What beats the grain in this benchtop mill is a set of three hammers, flung outward on upright pins at 2,840 rpm. Radii are in mm from the rotor's axis, heights from the chamber's floor.

- Pin: Ø10, at radius 42. The eye has the heights from 8 to 42, between two plates.
- Liner: toothed, bore radius 77. Keep a gap of about 2 while the hammer swings.
- Screen: holes between heights 6 and 66.
- Knives, 20 wide, reach radius 58 at heights 42 to 47, midway between the pins.
- When a pebble jams, the hammer folds back by 90° onto a flat of the lower plate. The flat is 36 from the axis and spans heights 2 to 8.
- The three must not shake the rotor.
- Dry, abrasive food; brushed clean; no rust.
- 4,500 a year, in sets of three.

Beating needs a tall, heavy head, but the eye has only 34 mm of height. The hammer is therefore a 60 mm head on a lower neck, investment cast in 420 stainless and hardened to 52 HRC against wear.

The head spans heights 4 to 64, nearly all of the screen's holes. Hanging below the eye, it also meets the flat when folded. It is 12 mm wide, so its flank lies on that flat, 6 mm inside the pin's centre.

The tip is rounded to 33 mm about the pin, which puts it at radius 75. Square corners would swing out to 75.5 and cut the 2 mm gap to 1.5. The head starts 18 mm from the pin and rises past the upper plate. Folded, it clears the knives by about 5 mm.

The Ø10.2 eye is 33.5 mm high, with 0.5 mm of end play. The neck is 8 mm wide. The head pulls on it with 0.083 × 0.067 × 297² = 490 N, 9 mm above the neck's middle; pull and bending together make 1.8 + 3 = 5 MPa. The heads' tops are ground until a set balances.

The model, in build123d:

```python
"""Hammer, flung outward along +x. The origin is on the pin's axis (radius 42), at the eye's foot, 8 above the chamber's floor."""

from build123d import *

CARRIER_T = 6
HUB_H = 40
PIN_AT = 42
PIN_D = 10
PIN_L = HUB_H - CARRIER_T
SWEPT_D, HEAD_IN, HEAD_W, HEAD_H, HEAD_DROP = 150, 18, 12, 60, 4
HAMMER_H, HAMMER_NECK, HAMMER_EYE_D, HAMMER_BORE = PIN_L - 0.5, 8, 22, PIN_D + 0.2
OUTWARD = (Align.MIN, Align.CENTER)


def roots(faces):
    """The edges round whatever stands on these faces."""
    return ShapeList(edge for face in faces for wire in face.inner_wires() for edge in wire.edges())


drilled = True

with BuildPart() as hammer:
    with BuildSketch(Plane.XY.offset(-HEAD_DROP)) as head:
        with Locations((HEAD_IN, 0)):
            Rectangle(HEAD_IN, HEAD_W, align=OUTWARD)
        Circle(SWEPT_D / 2 - PIN_AT, mode=Mode.INTERSECT)  # the tip is round about the pin, so it keeps its clearance as it swings
    extrude(amount=HEAD_H)
    with BuildSketch() as neck:
        add(head.sketch_local)
        Circle(HAMMER_EYE_D / 2)
        Rectangle(HEAD_IN, HAMMER_NECK, align=OUTWARD)
        fillet(neck.vertices().filter_by(lambda v: abs(abs(v.Y) - HAMMER_NECK / 2) < 0.01 and v.X < HAMMER_EYE_D / 2), 3)
        if drilled:
            Circle(HAMMER_BORE / 2, mode=Mode.SUBTRACT)
    extrude(amount=HAMMER_H)
    fillet(roots(hammer.faces().filter_by(Plane.YZ)), 1)

result = hammer.part
```
